A pressure knob is locked when it's down and freed by lifting it 3 mm. We need a part that slides in the knob and, when drawn out to the front, blocks that lift and takes a padlock with a 4.5 mm shackle. Its slot is 10.7 mm wide and 1.2 mm high and ends 10.3 mm behind the knob's axis; at the front the knob has a flat 11.8 mm from the axis, reaching 6.7 mm below the slot's floor; its top edge is bevelled by 1 mm, and a nail notch 2.5 mm wide and 1.2 mm deep runs down its middle. On the axis stands a post that doesn't rise with the knob. With the knob down, its 2.5 mm neck runs from 0.4 mm below the slot's floor to 2.1 mm above, under a 4 mm head 2 mm tall. Pushed in, the part must pass a 28.38 mm ring round the axis. Yearly need: 50,000, for workshop use.

A keyhole does the blocking. Its 4.4 mm round end lets the post's head through while the plate is pushed in. Drawn out, a 2.8 mm slot lies under the 4 mm head, with 0.6 mm of overlap each side, and the knob stops after about 1 mm of lift instead of 3. The slot's end meets the neck after 7.5 mm of travel.

That travel brings the 5 mm shackle hole to between 12 and 17 mm from the axis, just clear of the knob's flat. The hole's edge stays 1.5 mm from the bend.

Galvanised sheet, 1 mm thick, is stamped and bent once. The tab hangs 4.5 mm below the plate for a fingernail. At 10.5 mm wide and 13 mm to the front, the corners lie 14.0 mm from the axis, inside the ring's 14.2.

CAD program (FreeCAD, mm):

```python
"""Padlock plate. Drawn out, its keyhole slot passes under the post's head, so that the knob can't be lifted."""

import math

import FreeCAD as App
import Part
from FreeCAD import Vector

LOCK_W = 10.5
LOCK_T = 1
LOCK_FRONT = -13
LOCK_TAB = 5.5
LOCK_CORNER = 2
LOCK_BACK, LOCK_TRAVEL, KEYHOLE_D, KEYSLOT_W, SHACKLE_D, SHACKLE_Y = 10.3, 7.5, 4.4, 2.8, 5, -7  # for shackles to 4.8
LOCK_NECK_D = 2.5
KEYSLOT_L = LOCK_TRAVEL - (KEYSLOT_W - LOCK_NECK_D) / 2

inner, end = LOCK_FRONT + LOCK_T, LOCK_T - LOCK_TAB
bend_y, bend_z = inner + LOCK_T, -LOCK_T  # centre of both bend radii


def at(y, z):
    return Vector(-LOCK_W / 2, y, z)


def bend(radius):
    d = radius * math.sqrt(0.5)
    return Part.Arc(at(bend_y, bend_z + radius), at(bend_y - d, bend_z + d), at(bend_y - radius, bend_z)).toShape()


section = Part.Wire([
    Part.makeLine(at(bend_y, 0), at(LOCK_BACK, 0)),
    Part.makeLine(at(LOCK_BACK, 0), at(LOCK_BACK, LOCK_T)),
    Part.makeLine(at(LOCK_BACK, LOCK_T), at(bend_y, LOCK_T)),
    bend(2 * LOCK_T),
    Part.makeLine(at(LOCK_FRONT, bend_z), at(LOCK_FRONT, end)),
    Part.makeLine(at(LOCK_FRONT, end), at(inner, end)),
    Part.makeLine(at(inner, end), at(inner, bend_z)),
    bend(LOCK_T),
])
plate = Part.Face(section).extrude(Vector(LOCK_W, 0, 0))

# the tab's lower corners
corners = [e for e in plate.Edges
           if abs(e.CenterOfMass.z - end) < 0.01 and abs(e.CenterOfMass.x) > LOCK_W / 2 - 0.01]
plate = plate.makeFillet(LOCK_CORNER, corners)

keyhole = Part.makeCylinder(KEYHOLE_D / 2, LOCK_T)
r = KEYSLOT_W / 2
keyslot = Part.Face(Part.Wire([
    Part.makeLine(Vector(-r, 0, 0), Vector(r, 0, 0)),
    Part.makeLine(Vector(r, 0, 0), Vector(r, KEYSLOT_L, 0)),
    Part.Arc(Vector(r, KEYSLOT_L, 0), Vector(0, KEYSLOT_L + r, 0), Vector(-r, KEYSLOT_L, 0)).toShape(),
    Part.makeLine(Vector(-r, KEYSLOT_L, 0), Vector(-r, 0, 0)),
])).extrude(Vector(0, 0, LOCK_T))
shackle = Part.makeCylinder(SHACKLE_D / 2, LOCK_T, Vector(0, SHACKLE_Y, 0))
plate = plate.cut(keyhole).cut(keyslot).cut(shackle)

result = plate.removeSplitter()
Part.show(result)
```
